- Closes the back of a robot's palm over its finger drives and circuit board.
- Datum: centre of the wrist flange; fingers towards −z, back of the hand towards +y.
- The palm is flat at y = 11.6 from z = −14 to −120. It is 58 mm wide and round at the wrist, 86 mm wide and flat at the knuckles. The cover should carry its outline on.
- Screws can bite only in three ribs, 9.5 mm wide, at x = −21, 0 and 21, from z = −80 to −120.
- Board parts and leads rise to y = 13.5 over x = ±20, from z = −14 to −68.
- Must come off for repair; sees knocks and handling.
- Left and right hands use the same part: 200 a year.

The outside blends from a round wrist to a flat row of knuckles, and 200 a year do not pay for a mould. Printed PA12 gives that shape directly and is tough enough for knocks.

The cover is solid, with a flat underside on the palm. It is 3.4 mm thick at the knuckles and grows towards the wrist. A pocket 42 mm wide and 2.4 mm deep takes the board's parts and leads, with about 3 mm or more left above it. Its upper corners are rounded to only 1 mm, as a radius of 3 mm would cut 0.2 mm into the room that parts and leads need at x = ±20. It runs on to z = −68.5, as an end at z = −68 would leave them no gap. That leaves 0.5 mm at both places.

Three 2.9 mm screws for plastics hold it, one in each rib: the outer two at z = −106, the middle one at z = −88. The triangle keeps the cover from rocking. Each head sits in a well with 1.6 mm of nylon under it, so it ends about flush where the cover is thin. The part is the same left and right of its middle, so it fits either hand.

CAD program (CadQuery, mm):

```python
"""Hand back."""

import math
import cadquery as cq

CLEARANCE = 3.3
HEAD = 5.6  # 2.9 is the screw for plastics
PALM_ROWS = [(-120, -43, 43, -12, 15, 5), (-100, -43, 43, -15, 16, 5), (-72, -41, 41, -22, 17.5, 4), (-48, -33, 33, -29, 21, 3), (-22, -30, 30, -30, 27, 2.5), (0, -29, 29, -29, 29, 2)]
FINGER_PITCH = 21
ADAPTER = (50, 10)
PALM_BACK = 11.6
HAND_BOARD = (40, 44)


def section(z, x0, x1, y0, y1, n):
    """The outline at height z. n: 2 an ellipse, 3 full, 6 nearly square."""
    x, y, edges = (x0 + x1) / 2, (y0 + y1) / 2, []
    for wide in (x1 - x, x0 - x):
        turns = [k * math.pi / 400 for k in range(401)]
        fine = [cq.Vector(x + wide * (abs(math.sin(t)) ** (2 / n) if 0 < k < 400 else 0), y + (y1 - y) * math.copysign(abs(math.cos(t)) ** (2 / n), math.cos(t)), z) for k, t in enumerate(turns)]
        run = [0]
        for a, b in zip(fine, fine[1:]):
            run.append(run[-1] + (b - a).Length)
        points = [fine[0]]
        for k in range(1, 12):
            s = run[-1] * k / 12
            i = max(j for j, r in enumerate(run) if r <= s)
            points.append(fine[i] + (fine[i + 1] - fine[i]) * ((s - run[i]) / (run[i + 1] - run[i])))
        points.append(fine[-1])
        ways = [cq.Vector(way * math.copysign(run[-1] / 12, wide), 0, 0) for way in (1, -1)]
        edges.append(cq.Edge.makeSpline(points, tangents=ways, parameters=list(range(13)), scale=False))
    return cq.Wire.assembleEdges(edges)


def even(rows, count):
    """Rows at even steps, on curves that pass through the given ones and never overshoot them."""
    steps = [math.hypot(b[0] - a[0], max(abs(v - u) for u, v in zip(a[1:5], b[1:5]))) for a, b in zip(rows, rows[1:])]
    rates = [[(v - u) / h for u, v in zip(a, b)] for a, b, h in zip(rows, rows[1:], steps)]
    slopes = [rates[0], *([2 * p * q / (p + q) if p * q > 0 else 0 for p, q in zip(a, b)] for a, b in zip(rates, rates[1:])), rates[-1]]
    out = []
    for i in range(count):
        s, k = i * sum(steps) / (count - 1), 0
        while k < len(steps) - 1 and s > steps[k]:
            s, k = s - steps[k], k + 1
        t, h = s / steps[k], steps[k]
        out.append([(1 + 2 * t) * (1 - t) ** 2 * a + t * (1 - t) ** 2 * h * p + t * t * (3 - 2 * t) * b + t * t * (t - 1) * h * q for a, b, p, q in zip(rows[k], rows[k + 1], slopes[k], slopes[k + 1])])
    return out


PALM_END = PALM_ROWS[0][0]

skin = cq.Workplane(obj=cq.Solid.makeLoft([section(*r) for r in even(PALM_ROWS, 14)]))

# Takes the hand's board and the leads; its corners and its end clear them by 0.5.
hand_room = (
    cq.Workplane("XY", origin=(0, 4, -68.5))
    .rect(HAND_BOARD[0] + 2, 20)
    .extrude(68.5 - ADAPTER[1] - 4)
    .edges("|Z")
    .fillet(1)
)

back = skin.intersect(
    cq.Workplane("XY", origin=(-60, PALM_BACK, PALM_END))
    .box(120, 40 - PALM_BACK, -ADAPTER[1] - 4.2 - PALM_END, centered=False)
).cut(hand_room)

# Sunk screw seats, 1.6 above the parting face
back = (
    back.copyWorkplane(cq.Workplane("ZX", origin=(0, 40, 0)))
    .pushPoints([(-106, -FINGER_PITCH), (-88, 0), (-106, FINGER_PITCH)])
    .cboreHole(CLEARANCE, HEAD + 0.7, 40 - PALM_BACK - 1.6)
)

result = back
```
